Two bundles run side by side up a welding robot's arm, one of motor cables and one, the dress pack, of hoses and weld cables. At five places they lie in a lower clamp half; this part closes over them.

Datum: the split plane, midway between the two screws.
- Bundles: 32 mm diameter at x = −26, 45 mm at x = +18, each half sunk in the lower half. A thin bundle is packed out with rubber tape.
- The lower half is 122 mm long, 40 mm wide and 30 mm high.
- M6 screws at x = ±53 pass through both halves. The shortest are 45 mm long and must fill a thread in 6.35 mm plate under the lower half.
- Load: 3 kg of bundle at up to 5 g, about 150 N in any direction. The bundles flex where they leave the clamp.
- Spatter and cooling water.
- 2,000 a year.

The strap must grip two round bundles without cutting them where they bend. I mill it from 6061-T6 bar: one section runs through the whole 40 mm width, so the profile is cut in one direction and drilled from above.

Two half bores of 32 and 45 mm match the lower half. Arches with 5 mm walls follow them, since 150 N over two M6 screws asks for little more. The ears close metal to metal on the lower half, so bores of the bundles' own size don't squeeze them. Against a pull along the arm the grip comes from the rubber tape, which must be wound on until each bundle is about 1 mm thicker than its bore. All four bore mouths flare by 2 mm at 45°, so a flexing hose meets no sharp edge.

The ears are 8 mm thick. A 45 mm screw then has 45 − 30 − 8 = 7 mm left, enough to fill the 6.35 mm thread. The ears end 8 mm beyond the screws, flush with the lower half at 122 mm. A 5 mm radius joins arch and ear, and the holes are 6.6 mm.

The part in CadQuery (millimetres):

```python
"""Twin strap."""

import cadquery as cq

CLEARANCE = {3: 3.2, 4: 4.5, 5: 5.5, 6: 6.6, 8: 9, 10: 11, 12: 13.5, 16: 17.5, 20: 22}

CLAMP_WIDTH, CLAMP_EAR, CLAMP_WALL, CLAMP_MOUTH = 40, 8, 5, 2

# Bores (x, diameter) on the split plane, and the x of the screw at each end.
bores = ((-26, 32), (18, 45))  # motor cables and dress pack, side by side
screw = 53

half = CLAMP_WIDTH / 2

part = cq.Workplane("XY").box(2 * screw + 16, CLAMP_WIDTH, CLAMP_EAR, centered=(True, True, False))
for x, d in bores:
    r = d / 2 + CLAMP_WALL
    part = part.union(
        cq.Workplane("XZ")
        .moveTo(x - r, 0)
        .threePointArc((x, r), (x + r, 0))
        .close()
        .extrude(half, both=True)
    )
part = (
    part.edges("|Y")
    .edges(cq.selectors.BoxSelector((-screw, -half, 1), (screw, half, 100)))
    .fillet(5)
)

for x, d in bores:
    mouth = d + 2 * CLAMP_MOUTH + 2
    part = part.cut(
        cq.Workplane("XY", origin=(x, 0, 0))
        .polyline([
            (0, -half - 1),
            (mouth / 2, -half - 1),
            (d / 2, CLAMP_MOUTH - half),
            (d / 2, half - CLAMP_MOUTH),
            (mouth / 2, half + 1),
            (0, half + 1),
        ])
        .close()
        .revolve(360, (0, 0, 0), (0, 1, 0))
    )  # flared mouths

result = part.cut(
    cq.Workplane("XY", origin=(0, 0, -1))
    .pushPoints([(-screw, 0), (screw, 0)])
    .circle(CLEARANCE[6] / 2)
    .extrude(CLAMP_EAR + 2)
)
```
